Six stepper-motor drivers stand in a row in a printer's electronics bay, and a fan must blow along them. Design what holds that fan.

Take as datum the fan's axis where it crosses the fan's back face. The flat floor sheet lies 52 mm below; it will be drilled to suit you. A flange stands up from the sheet 30 mm behind the datum, and a belt runs overhead, so stay within 53 mm above the axis.

The fan is 80 mm square and 25 mm thick, lies in front of the datum, and weighs about 0.1 kg. It has a 77 mm throat and four 4.5 mm holes on a 71.5 mm square. Air must pass freely through its back. The sheet is carried by hand with everything on it, so allow 5 N in any direction. We need 150 a year.

The fan needs an upright face with a large hole, and a foot on the floor. One folded angle gives both, so I laser-cut it from 1.9 mm 5052 aluminium and bend it once, with a 2 mm inside radius.

The upright is 88 mm wide and 96 mm high. That puts 6 mm of metal outside the fan's screw holes and ends 44 mm above the axis. The air hole is 76 mm, close to the full throat, and still leaves 6 mm of sheet at each side.

The foot points backward, away from the drivers, and is 22 mm long, so it clears the flange by 8 mm. Two 4.5 mm holes, 50 mm apart, take M4 bolts.

A 5 N push at the axis stresses the upright most beside the air hole, 20 mm lower: 5 x 20 = 100 Nmm on 14 mm³, or 7 MPa. No gussets are needed. The part stays bare and is tumbled to take off the edges.

CAD program (CadQuery, mm):

```python
"""Fan bracket."""

import cadquery as cq

CLEAR = {3: 3.4, 4: 4.5, 5: 5.5, 6: 6.6}
SHEET = 1.9
SHEET_BEND = 2
FANS = {30: (10, 24, 3.2), 40: (10, 32, 3.4), 80: (25, 71.5, 4.5)}  # size: thickness, hole square, hole
BOARD_AT = (-130, 10)
DRIVER_Y = 26
DRIVER_FAN_AT, FAN_BRACKET, FAN_BRACKET_SCREWS = (-262, BOARD_AT[1] + DRIVER_Y, 52), (88, 22, 96), [(-25, 13), (25, 13)]


def angle_bracket(wide, reach, high):
    """A folded angle: its top lies under z = 0 toward +y, and its upright leg hangs behind y = 0."""
    return (
        cq.Workplane("YZ")
        .polyline([(0, 0), (reach, 0), (reach, -SHEET), (SHEET, -SHEET), (SHEET, -high), (0, -high)])
        .close()
        .extrude(wide / 2, both=True)
        .edges(cq.selectors.NearestToPointSelector((0, 0, 0)))
        .fillet(SHEET_BEND + SHEET)
        .edges(cq.selectors.NearestToPointSelector((0, SHEET, -SHEET)))
        .fillet(SHEET_BEND)
    )


def make_fan_bracket():
    """Stands the drivers' fan on the floor sheet. Its foot lies under z = 0 toward +y, so it is used upside down.
    The origin is on the floor sheet; the datum, on the fan's axis at its back face, is at (0, 0, -52)."""
    fan_plane = cq.Workplane("XZ", origin=(0, 0, -DRIVER_FAN_AT[2]))
    foot_plane = cq.Workplane("XY", origin=(0, SHEET, 0))
    return (
        angle_bracket(*FAN_BRACKET)
        .copyWorkplane(fan_plane)
        .circle(76 / 2)
        .cutBlind(-SHEET)
        .copyWorkplane(fan_plane)
        .rarray(FANS[80][1], FANS[80][1], 2, 2)
        .circle(CLEAR[4] / 2)
        .cutBlind(-SHEET)
        .copyWorkplane(foot_plane)
        .pushPoints(FAN_BRACKET_SCREWS)
        .circle(CLEAR[4] / 2)
        .cutBlind(-SHEET)
    )


result = make_fan_bracket()
```
